A toy crane's boom rises from its deck at 45 degrees and ends in a level head. Two of these pieces, side by side, make the bend at the foot, and two more make the bend at the head.

Take the bend as datum, with leg A level and leg B along the boom, 135 degrees between them. Neighbours have 4.4 mm holes on a 7 mm grid, at least 4.6 mm deep, and their faces lie 4.7 mm from the leg's centreline.

- Leg A, outer side: joints to the deck at 7, 21 and 35 mm. At 7 mm a joining pin fills the deck's hole from below and leaves 3.7 mm of its depth free.
- Leg B: strips join on the outer side at 14 and 28 mm, on the inner side at 21 and 35 mm.
- At the head, a 4.2 mm sheave shaft turns in leg A, 28 mm from the bend, square to both legs.

Worst case is a caught hook: 1 N per piece, 167 mm out from the foot's bend. Children join and part it by hand. We need 80,000 a year.

The piece has to carry 1 N × 167 mm = 0.17 N m round a bend and still pull apart by hand. It is one ABS moulding, 9.4 mm wide and 7 mm thick, with five holes along each leg beyond the shared one.

Pegs stand where the neighbours' holes are, with one more at each leg's end and two on leg A's inner side. All lie in the middle plane, where the mould parts, so none needs a slide. A peg grips by two pads 4.48 mm across on a 4.2 mm stem, and a window lets its cheeks spring.

Under the worst load the piece tries to lift about its front corner. Of the three deck pegs, the furthest then sees about 3 N, against a nominal grip of 12 N.

Pockets 2.5 mm deep from both faces leave a 2 mm web. Each leg has one 5.6 mm hole, and the weakest section lies at leg B's, where a scallop also thins the edge: 147 N mm × 4.9 / 285 mm⁴ = 2.5 MPa, which is low for ABS. The sheave shaft runs in a 4.4 mm hole.

The model, in CadQuery:

```python
"""Short angle, lying flat: the origin is the bend, leg A runs along x, and at the boom's foot y points up."""

import math
import cadquery as cq

PITCH = 7
HOLE = 4.4  # takes a peg tight and a shaft free
BIG_HOLE = 5.6
HOLE_MOUTH = 0.4  # countersink at 45 degrees: leads a peg in, and seats a joining pin's collar
BLOCK = 7  # thickness of a block
MARGIN = 4.7  # from a block's last hole to its edge
PEG, PEG_STEM, PEG_LENGTH, PEG_CHAMFER = 4.48, 4.2, 3.3, 0.3  # the stem's play takes up the scatter of the pitch along an edge
PEG_WINDOW = 1.6
PEG_WINDOW_LENGTH = 2.1
PAD_AT, PAD_LENGTH, PAD_WIDTH = 1.3, 0.6, 1
RING_WALL = 1
RIB = 2.3  # ties neighbouring rings
EDGE_WALL = 1.2
POCKET_DEPTH, POCKET_DRAFT = 2.5, 2
SCALLOP_DEPTH, SCALLOP_RADIUS = 0.6, 5.5
BEND = 45  # the short and long angles turn so far from straight
DRAFT = 1
SLOPE = math.tan(math.radians(DRAFT))
POCKET_SLOPE = math.tan(math.radians(POCKET_DRAFT))
POCKET_FLOOR = BLOCK / 2 - POCKET_DEPTH

# A leg is (holes, its large hole, inner pegs, outer pegs), counted from the bend.
FIRST = (5, 3, (2, 4), (1, 3, 5))
SECOND = (5, 4, (3, 5), (2, 4))
LEGS = ((FIRST, 0, 1), (SECOND, 180 - BEND, -1))


def heading(x, y, angle):
    return cq.Location((x, y, 0), (0, 0, 1), angle)


def placed(body, locations):
    """Copies of a body at the locations."""
    return cq.Workplane(obj=cq.Compound.makeCompound([s.moved(at) for at in locations for s in body.vals()]))


def turned(profile):
    """A body of revolution about z from its (radius, z) outline."""
    return cq.Workplane("XZ").polyline(profile).close().revolve(360, (0, 0), (0, 1))


def drafted(root, tip):
    """A flat-sided prism between the corners of its root and those of its tip."""
    sides = [[root[i - 1], root[i], tip[i], tip[i - 1]] for i in range(len(root))]
    faces = [cq.Face.makeFromWires(cq.Wire.makePolygon(corners, close=True)) for corners in (root, tip, *sides)]
    return cq.Workplane(obj=cq.Solid.makeSolid(cq.Shell.makeShell(faces)))


def outline(z):
    """Corners of the two legs at the height z."""
    inset = z * SLOPE
    half = MARGIN - inset
    mitre = half / math.tan(math.radians((180 - BEND) / 2))
    corners = []
    for (count, *_), turn, side in LEGS:
        end = count * PITCH + MARGIN - inset
        for x, y in ((-side * mitre, -half), (end, -half), (end, half)):
            px, py, _ = (heading(0, 0, turn) * heading(x, y, 0)).toTuple()[0]
            corners.append((px, py, z))
    return corners


def pocket_corners(z):
    """Between two rings and the outer wall, which lies toward x."""
    flare = (z - POCKET_FLOOR) * POCKET_SLOPE
    x0, x1 = RIB / 2 - flare, MARGIN - EDGE_WALL + flare
    y = (PITCH - 4) / 2 + flare
    return [(x0, -y, z), (x1, -y, z), (x1, y, z), (x0, y, z)]


def ring(diameter):
    """The wall around a hole, thinner toward both mouths."""
    r = diameter / 2 + RING_WALL
    middle, end = r + POCKET_FLOOR * POCKET_SLOPE, r - (BLOCK - POCKET_FLOOR) * POCKET_SLOPE
    return turned([(0, -BLOCK), (end, -BLOCK), (middle, 0), (end, BLOCK), (0, BLOCK)])


def through_hole(diameter, thickness):
    """Countersunk at both mouths."""
    r, face = diameter / 2, thickness / 2
    return turned([(0, -face), (r + HOLE_MOUTH, -face), (r, HOLE_MOUTH - face), (r, face - HOLE_MOUTH), (r + HOLE_MOUTH, face), (0, face)])


def peg():
    """A stem along x from the root, with a pad to each side.
    The window leaves two cheeks that spring under the pads."""
    stem = (
        cq.Workplane("YZ", origin=(-0.3, 0, 0))
        .circle(PEG_STEM / 2)
        .extrude(PEG_LENGTH + 0.3)
        .faces(">X")
        .edges()
        .chamfer(PEG_CHAMFER)
    )
    h = PAD_WIDTH / 2
    w = math.sqrt((PEG / 2) ** 2 - h**2)
    pads = (
        cq.Workplane("YZ", origin=(PAD_AT - PAD_LENGTH / 2, 0, 0))
        .moveTo(-w, -h)
        .lineTo(w, -h)
        .threePointArc((PEG / 2, 0), (w, h))
        .lineTo(-w, h)
        .threePointArc((-PEG / 2, 0), (-w, -h))
        .close()
        .extrude(PAD_LENGTH)
    )
    window = cq.Workplane("XY").box(PEG_WINDOW_LENGTH, PEG_WINDOW, 2 * PEG, centered=(False, True, True))
    return stem.union(pads).cut(window)


holes, big_holes, pegs, scallops, edges = [heading(0, 0, 0)], [], [], [], []
for (count, big, inner, outer), turn, side in LEGS:
    leg = heading(0, 0, turn)
    pegs.append(leg * heading(count * PITCH + MARGIN, 0, 0))
    for k in range(count + 1):
        if k:
            (big_holes if k == big else holes).append(leg * heading(k * PITCH, 0, 0))
            edges += [leg * heading((k - 0.5) * PITCH, 0, way) for way in (90, -90)]
        for pegged, way in ((inner, 90 * side), (outer, -90 * side)):
            at = leg * heading(k * PITCH, 0, way)
            if k in pegged:
                pegs.append(at * heading(MARGIN, 0, 0))
            elif k > 1:
                scallops.append(at * heading(MARGIN + SCALLOP_RADIUS - SCALLOP_DEPTH, 0, 0))

# About z = 0, where the mould parts.
part = drafted(outline(0), outline(BLOCK / 2)).mirror("XY", union=True)

scallop_end = SCALLOP_RADIUS + BLOCK * SLOPE
scallop = turned([(0, -BLOCK), (scallop_end, -BLOCK), (SCALLOP_RADIUS, 0), (scallop_end, BLOCK), (0, BLOCK)])
part = part.cut(placed(scallop, scallops)).union(placed(peg(), pegs))

pocket = drafted(pocket_corners(POCKET_FLOOR), pocket_corners(BLOCK / 2 + 0.1))
pockets = placed(pocket, edges)
pockets = pockets.cut(placed(ring(HOLE), holes)).cut(placed(ring(BIG_HOLE), big_holes))

part = part.cut(pockets, clean=False).cut(pockets.mirror("XY"), clean=False)
part = part.cut(placed(through_hole(HOLE, BLOCK), holes), clean=False)
part = part.cut(placed(through_hole(BIG_HOLE, BLOCK), big_holes), clean=False)

result = part
```
